At the foot of a dumper's upright 25 mm steering shaft, an arm must push two tie rods. Datum is the shaft's axis at the arm's underside, where the shaft also ends. A collar tube, 40 mm outside, will be welded on top of the arm and bolted to the shaft. An M10 bolt 69 mm from the axis carries both rod ends below, their centres 12 and 26 mm under the datum. Around the same bolt, a 16 mm sleeve welded on top hits the steering stops at 40 degrees each way. A hard shove on the handlebar puts 107 N m into the stops. The nose plate's inner face is 96 mm from the axis. Road dirt and water reach the arm. Yearly need: 300.

A shove of 107 N m is 1.55 kN at the 69 mm bolt. At the collar's edge, 49 mm away, it bends the arm with 76 N m. The plate is about 46 mm wide there and 12 mm thick, so the stress is only some 18 MPa. The thickness is there for twist, because the rods pull well below the plate.

The arm is laser cut from S235, which welds well to collar and sleeve, and zinc plated only after both are welded on: zinc under a weld gives off fumes, makes pores and burns away. Its outline is a belt round two circles, 26 mm radius at the shaft and 14 mm at the bolt. That leaves a 6 mm ledge round the collar for its weld, and 13 mm to the nose plate.

The shaft's hole is 26 mm, loose on purpose: the collar does the locating. The bolt's hole is 10.2 mm.

CAD program (CadQuery, mm):

```python
"""Pitman arm."""

from math import sqrt
import cadquery as cq

KNUCKLE_T = 12
SHAFT_D = 25
PITMAN_PIN = (-69, 0)
SHAFT_R, PIN_R = 26, 14  # outer radii of the two ends

# Unit normal of the upper flank, tangent to both ends
nx = (SHAFT_R - PIN_R) / PITMAN_PIN[0]
ny = sqrt(1 - nx**2)

result = (
    cq.Workplane("XY")
    .moveTo(SHAFT_R * nx, SHAFT_R * ny)
    .lineTo(PITMAN_PIN[0] + PIN_R * nx, PIN_R * ny)
    .threePointArc((PITMAN_PIN[0] - PIN_R, 0), (PITMAN_PIN[0] + PIN_R * nx, -PIN_R * ny))
    .lineTo(SHAFT_R * nx, -SHAFT_R * ny)
    .threePointArc((SHAFT_R, 0), (SHAFT_R * nx, SHAFT_R * ny))
    .close()
    .extrude(KNUCKLE_T)
    .faces(">Z")
    .workplane(origin=(0, 0, 0))
    .pushPoints([(0, 0)])
    .hole(SHAFT_D + 1)
    .pushPoints([PITMAN_PIN])
    .hole(10.2)
)
```
